This pawl holds a breaker closed. A spring-loaded lever's pin pushes up under it with 570 N; the pawl must hold that pin while its own tail leans on a half shaft, and must be thrown aside by the pin as soon as the half shaft turns. It may not rely on a return spring or a clean surface to let go; count on a friction of 0.3.

Positions (rearward, up) from the pawl's axis, latched: pin of 6 mm diameter at (4, −20), rising on a radius of 44 mm about (−40, −20); half shaft of 7.85 mm at (−3, −43.5), cut down to its axis over a width of 8.3 mm. The tail stands behind the half shaft and passes forward over the flat. The pawl is fixed on a shaft of 7.85 mm and has to swing 9.5°. 10,000 a year, greased for life.

A square shoulder over the pin could lock by friction, so it slopes by 36°. The pin's push then passes the axis at 8.5 mm, while friction acts on an arm of 15.5 mm. As the pin slides 1.3 mm to the shoulder's end, the first arm shrinks to 7.2 mm. The pawl lets go up to a friction of 7.2 / 15.5 = 0.46, pivot aside.

The normal force is 570 / cos 36° = 700 N. On the axis that makes 6 N·m, so the tail, 43.6 mm away, leans on the half shaft with only about 137 N.

The pawl is 6.35 mm thick, within the flat's width. The pin's line contact then sees about 1,160 MPa, which calls for a hardened surface. Case-hardening steel is blanked, and the edges are milled, since a sheared edge is too rough for a latch. A 4.5 mm hole holds the piece for that, and inner corners have the cutter's 1.7 mm radius.

The tail ends on an arc 0.2 mm short of the half shaft's axis, so it clears the flat. The bore, 7.83 mm, is pressed onto the shaft.

CAD program (FreeCAD, mm):

```python
"""Opening pawl. Drawn pushed aside. Latched, its sloping shoulder lies over the trip lever's pin, which tries to push it off. The latches run greased."""

import FreeCAD as App
import Part
from FreeCAD import Vector
from math import asin, atan2, cos, degrees, dist, radians, sin


def polar(centre, radius, angle):
    return centre[0] + radius * cos(radians(angle)), centre[1] + radius * sin(radians(angle))


def heading(a, b):
    return degrees(atan2(b[1] - a[1], b[0] - a[0]))


def turned(point, centre, angle):
    return polar(centre, dist(centre, point), heading(centre, point) + angle)


def beside(start, angle, along, left):
    """The point so far along a direction, and so far to its left."""
    return polar(polar(start, along, angle), left, angle + 90)


THICK = 6.35
RUN = 0.1
TIGHT = 0.02
GAP = 0.2  # by which the tail ends short of the half shaft's axis
PIN = 6
WORKING_R = (0.3, 0.6)
MILLED_R = 1.7
ROD_D = 7.9
GROUND_PLAY = 0.05
CAM_AT = (-150, 68)
FIXTURE_HOLE = 4.5  # by which cam and pawls are held while their edges are milled
OPEN_PAWL_FIXING = (-5.5, -14)
TRIPPED = 8  # the trip lever stays turned so far until the spring is charged
LATCH_R = 44
LATCH_LATCHED = polar(CAM_AT, LATCH_R, 0)
OPEN_PAWL_AT, OPEN_PAWL_SWING, SHOULDER_SLOPE = (-110, 88), 9.5, 36
OPEN_SHAFT_AT = (-113, 44.5)


def across(point, x, origin=(0, 0)):
    """The (y, z) point at x, for a piece whose own origin is the given point."""
    return Vector(x, point[0] - origin[0], point[1] - origin[1])


def outline(stations, x, origin=(0, 0)):
    """A face bounded anticlockwise by tangents: a station is a corner (u, v), or (u, v, r) for an arc about it, hollow if r is negative."""
    stations = [(s[:2], s[2] if len(s) > 2 else 0) for s in stations]
    following = stations[1:] + stations[:1]
    normals = [heading(a, b) + degrees(asin((ra - rb) / dist(a, b))) - 90 for (a, ra), (b, rb) in zip(stations, following)]
    edges = []
    for k, ((a, ra), (b, rb)) in enumerate(zip(stations, following)):
        if ra:
            wrap = (normals[k] - normals[k - 1]) % 360 - 360 * (ra < 0)
            points = [across(polar(a, ra, normals[k - 1] + wrap * part), x, origin) for part in (0, 0.5, 1)]
            edges.append(Part.Arc(*points).toShape())
        edges.append(Part.makeLine(across(polar(a, ra, normals[k]), x, origin), across(polar(b, rb, normals[k]), x, origin)))
    return Part.Face(Part.Wire(edges))


def eased(shape, radius, corners, origin=(0, 0)):
    """A blank with a radius on the edges that run along x through the given corners."""
    places = [across(corner, 0, origin) for corner in corners]
    edges = [e for e in shape.Edges if any(e.CenterOfMass.distanceToPoint(p) < 0.001 for p in places)]
    return shape.makeFillet(radius, edges)


def rounds(point, d):
    """A hole, or pin, along x."""
    return Part.makeCylinder(d / 2, THICK, across(point, -THICK / 2), Vector(1, 0, 0))


def pawl_tail(pivot, shaft, swing=0):
    """The corners of a pawl's tail, which rests on its half shaft and sweeps over the flat, and the radius of the circle that it ends on."""
    reach = dist(pivot, shaft)
    first = heading(pivot, shaft) + degrees(asin((ROD_D / 2 + RUN) / reach)) + swing
    last = first + degrees(8.5 / reach)
    return [polar(pivot, reach + more, angle) for more, angle in ((-6, first), (1, first), (1, last), (-6, last))], reach - GAP


tail, sweep_r = pawl_tail(OPEN_PAWL_AT, OPEN_SHAFT_AT, -OPEN_PAWL_SWING)
tips = [polar(OPEN_PAWL_AT, sweep_r, heading(OPEN_PAWL_AT, p)) for p in tail[1:3]]
touch = polar(LATCH_LATCHED, PIN / 2, 90 + SHOULDER_SLOPE)
flank_y = LATCH_LATCHED[0] - PIN / 2
root = polar(touch, (flank_y - touch[0]) / cos(radians(SHOULDER_SLOPE)), SHOULDER_SLOPE)
notch = [turned(p, OPEN_PAWL_AT, -OPEN_PAWL_SWING) for p in ((flank_y, LATCH_LATCHED[1] - 5), root, polar(touch, 1.5, SHOULDER_SLOPE))]
relief = [polar(CAM_AT, LATCH_R - PIN / 2, TRIPPED + more) for more in (-2, 2, 5)]

shape = outline([(*OPEN_PAWL_AT, 7), (*beside(OPEN_PAWL_AT, 0, *OPEN_PAWL_FIXING), 5.5), (-117, 68, 4), *tail, *notch, *relief],
                -THICK / 2, OPEN_PAWL_AT)
pawl = shape.extrude(Vector(THICK, 0, 0)).common(rounds((0, 0), 2 * sweep_r))
pawl = eased(pawl, WORKING_R[0], [*tips, tail[3], notch[2], relief[0]], OPEN_PAWL_AT)
pawl = eased(pawl, MILLED_R, [tail[0], notch[0], notch[1], relief[2]], OPEN_PAWL_AT)
pawl = pawl.cut(rounds((0, 0), ROD_D - GROUND_PLAY - TIGHT))
pawl = pawl.cut(rounds(OPEN_PAWL_FIXING, FIXTURE_HOLE))

result = pawl
Part.show(result)
```
